One side of a robot's wrist turns on its reducer, the other on this fixed journal, 120° each way and with up to about 350 N across it. Counting outward from the wrist's middle plane, a sealed 6808-2RS ball bearing (40 × 52 × 7 mm) sits in the wrist from 30.5 to 37.5 mm, where the wrist's face lies; the forearm's cheek runs from 40 to 56 mm, with a 53 mm bore, a flange seat 77 mm wide at 52 mm and four M4 threads on a 64 mm circle. Motor leads cross the joint inside a plastic stub of 32.4 mm that turns with the wrist, and the stub's rim turns 0.6 mm outside the cheek; 400 a year.

The leads have to pass through the joint, so the journal is a short tube. Its 33 mm bore lets the 32.4 mm stub turn freely and leaves a 3.5 mm wall under the bearing. With 350 N acting 3.5 mm from the shoulder the stress is below 1 MPa, so the bore sets the size, not the load.

All its working faces are round, so I turn it from C45. Journal, 53 mm body and flange come from one chucking, which keeps the bearing true to the cheek's bore.

A shoulder stops the bearing's inner ring. It is 42.5 mm across, since bearing tables allow about 42 to 43 mm for a sealed 6808; at 44 mm it would be about 1 mm too wide, and could rub the seal. The body, 0.04 mm under its bore, begins 2 mm outside the wrist's face, so it doesn't rub there.

The flange is 76 mm across and 4 mm thick, just the depth of its seat, and its screws are sunk. It therefore ends flush with the cheek, clear of the rim that turns over it.

The part in build123d (millimetres):

```python
"""Wrist pivot. z = 0 is the journal's inner end, 30.5 mm from the wrist's middle plane; +z points outward."""

import math
from typing import NamedTuple
from build123d import *

STOCK, LEAD, FIT = 3, 0.5, 0.04  # machining stock; lead-in chamfer; play of a pilot
PITCH = {3: 0.5, 4: 0.7, 5: 0.8, 6: 1, 8: 1.25, 10: 1.5, 12: 1.75}
CLEAR = {3: 3.4, 4: 4.5, 5: 5.5, 6: 6.6, 8: 9, 10: 11, 12: 13.5}
SUNK_HEAD = 2.24  # ISO 10642: head diameter over thread diameter
FORK_W = 112
BEARING_BORE = 40
BEARING_W = 7
PIVOT_D, PIVOT_BORE, PIVOT_SHOULDER, PIVOT_FLANGE_D, PIVOT_FLANGE_T, PIVOT_CIRCLE = 53, 33, 42.5, 76, 4, 64  # the shoulder stays clear of the bearing's seal
WRIST_W = 75


class Holes(NamedTuple):
    """Holes that go down from a plane. thread: the tapped depth; bore: (diameter, depth) of a counterbore; sink: the diameter of a countersink; fine: the pitch, if not coarse."""
    name: str
    plane: Plane
    points: list
    d: float
    depth: float
    thread: float = 0
    bore: tuple = ()
    sink: float = 0
    reamed: bool = False
    above: float = 0
    flat: bool = False
    fine: float = 0

    @property
    def pitch(self):
        return self.fine or PITCH[self.d]


class Seat(NamedTuple):
    """A round recess below a plane. cored: the hole that is there before; above: metal over the plane that goes with it."""
    name: str
    plane: Plane
    d: float
    depth: float
    cored: float = 0
    lead: float = LEAD
    above: float = 0


class Flat(NamedTuple):
    """A face that is cut down to a plane, inside an outline."""
    name: str
    plane: Plane
    outline: Sketch
    above: float = STOCK
    island: float = 0


def polar(r, angle):
    return r * math.cos(math.radians(angle)), r * math.sin(math.radians(angle))


def ring(d, count, start=0):
    return [polar(d / 2, start + 360 * k / count) for k in range(count)]


def flipped(plane):
    return Plane(plane.origin, plane.x_dir, -plane.z_dir)


def level(z, x=0, y=0):
    return Plane((x, y, z))


def polygon(points, r=0):
    with BuildSketch() as s:
        area = sum(a[0] * b[1] - b[0] * a[1] for a, b in zip(points, [*points[1:], points[0]]))
        Polygon(*(points if area > 0 else points[::-1]), align=None)
        if r:
            fillet(s.vertices(), r)
    return s.sketch


def prism(sketch, plane, height, draft=0, mode=Mode.ADD):
    """Extrudes a sketch from a plane; draft narrows it as it goes."""
    placed = plane * sketch if height > 0 else flipped(plane) * sketch.mirror(Plane.XZ)
    way = plane.z_dir * (1 if height > 0 else -1)
    faces = [f if f.normal_at().dot(way) > 0 else -f for f in placed.faces()]
    extrude(faces, abs(height), dir=way, taper=draft, mode=mode)


def spindle(profile, plane=Plane.XY, mode=Mode.ADD):
    """Revolves an (r, z) outline about a plane's normal."""
    revolve(Plane(plane.origin, plane.x_dir, -plane.y_dir) * polygon(profile), Axis(plane.origin, plane.z_dir), mode=mode)


def machine(features):
    """Takes holes, seats and flats off the part that is being built."""
    for f in features:
        if isinstance(f, Flat):
            with BuildSketch() as s:
                add(f.outline)
                if f.island:
                    Circle(f.island / 2, mode=Mode.SUBTRACT)
            prism(s.sketch, f.plane, f.above + 1, mode=Mode.SUBTRACT)
        elif isinstance(f, Seat):
            r, top = f.d / 2, f.above + 0.01
            mouth = [(r, -f.lead), (r + f.lead, 0), (r + f.lead, top)] if f.lead else [(r, top)]
            spindle([(0, -f.depth), (r, -f.depth), *mouth, (0, top)], f.plane, Mode.SUBTRACT)
        else:
            r, top = f.d / 2, f.above + 0.01
            mouth = [(r, top)]
            if f.bore:
                mouth = [(r, -f.bore[1]), (f.bore[0] / 2, -f.bore[1]), (f.bore[0] / 2, top)]
            if f.sink:
                mouth = [(r, r - f.sink / 2), (f.sink / 2, 0), (f.sink / 2, top)]
            foot = [(r, -f.depth)]
            if f.thread and f.depth > f.thread + 3 * f.pitch:
                core = (f.d - f.pitch) / 2
                foot = [(core, -f.depth), (core, -f.thread), (r, -f.thread)]
            with BuildPart() as hole:
                spindle([(0, -f.depth), *foot, *mouth, (0, top)])
            add([f.plane.location * Pos(*p) * hole.part for p in f.points], mode=Mode.SUBTRACT)


BEARING_Y = WRIST_W / 2 - BEARING_W
PIVOT_L = FORK_W / 2 - BEARING_Y
PIVOT_HOLES = Holes("screws", level(PIVOT_L), ring(PIVOT_CIRCLE, 4, 45), CLEAR[4], PIVOT_FLANGE_T, sink=4 * SUNK_HEAD)


def pivot_profile():
    journal, body, bore, neck = BEARING_BORE / 2 + 0.004, (PIVOT_D - FIT) / 2, PIVOT_BORE / 2, PIVOT_L - PIVOT_FLANGE_T
    return [(bore + LEAD, 0), (journal - LEAD, 0), (journal, LEAD), (journal, BEARING_W), (PIVOT_SHOULDER / 2, BEARING_W), (PIVOT_SHOULDER / 2, BEARING_W + 2), (body - LEAD, BEARING_W + 2), (body, BEARING_W + 2 + LEAD), (body, neck),
            (PIVOT_FLANGE_D / 2, neck), (PIVOT_FLANGE_D / 2, PIVOT_L), (bore + 2, PIVOT_L), (bore, PIVOT_L - 2), (bore, LEAD)]


with BuildPart() as p:
    spindle(pivot_profile())
    machine([PIVOT_HOLES])

result = p.part
```
